- Needed: 1,200 a year, two under each finger of a prosthetic hand.
- Job: place the finger's base on the palm frame, and stop its screw before it crushes the rubber seat between them.
- The stack, from the top: finger base 5.2 mm thick, with a 3.5 mm hole; 1 mm rubber that must end up 0.8 mm thick; a 3.5 mm recess in the frame, 0.8 mm deep.
- An M2.5 cap screw passes through all three. Its head is 4.5 mm across, and the head's underside must end up level with the top of the base.
- The two holes of a finger are 8 mm apart.
- A load on the finger pulls on the front screw with up to 250 N, and the screw's clamping force must exceed that.
- Sweat can reach it.

The length does the work: 5.2 + 0.8 + 0.8 = 6.8 mm. The screw head lands on the spacer at that height, and the rubber keeps its 0.8 mm, as long as the screw is not tightened so hard that it crushes the spacer.

An outside diameter of 3.48 mm fits both 3.5 mm holes, so the pair also acts as dowels. A 2.6 mm bore clears the M2.5 screw. That leaves 4.2 mm² of metal, and 3.1 mm² at the chamfered foot, which 250 N press with 80 MPa. 303 stainless yields from about 190 MPa, or 600 N on the foot, and an M2.5 screw can pull harder than that. So the screw is tightened to 0.2 N m: it then clamps with about 400 N, more than the 250 N, and presses the foot with 130 MPa.

It is turned from 303 stainless bar, which cuts freely and resists sweat, then parted off and faced to length. The lower outer edge has a 0.1 mm chamfer to find the recess in the frame.

The part in CadQuery (millimetres):

```python
"""Spacer. Dowels a finger base to the frame. The screw is tightened on it, and so squeezes the adaptor by a fifth and no more"""

import cadquery as cq

BASE_R = 5.7
TAIL_TOP = -0.5
SPACER_D = 3.48
SPACER_BORE = 2.6
SPACER_SEAT = 0.8
SPACER_CHAMFER = 0.1
ADAPTOR_T = 1
ADAPTOR_SQUEEZE = 0.2
FRAME_TOP = -BASE_R - ADAPTOR_T + ADAPTOR_SQUEEZE
SPACER_L = TAIL_TOP - FRAME_TOP + SPACER_SEAT

spacer = (
    cq.Workplane("XY")
    .circle(SPACER_D / 2)
    .extrude(SPACER_L)
    .faces("<Z")
    .edges()
    .chamfer(SPACER_CHAMFER)
    .faces(">Z")
    .workplane()
    .hole(SPACER_BORE)
)

result = spacer
```
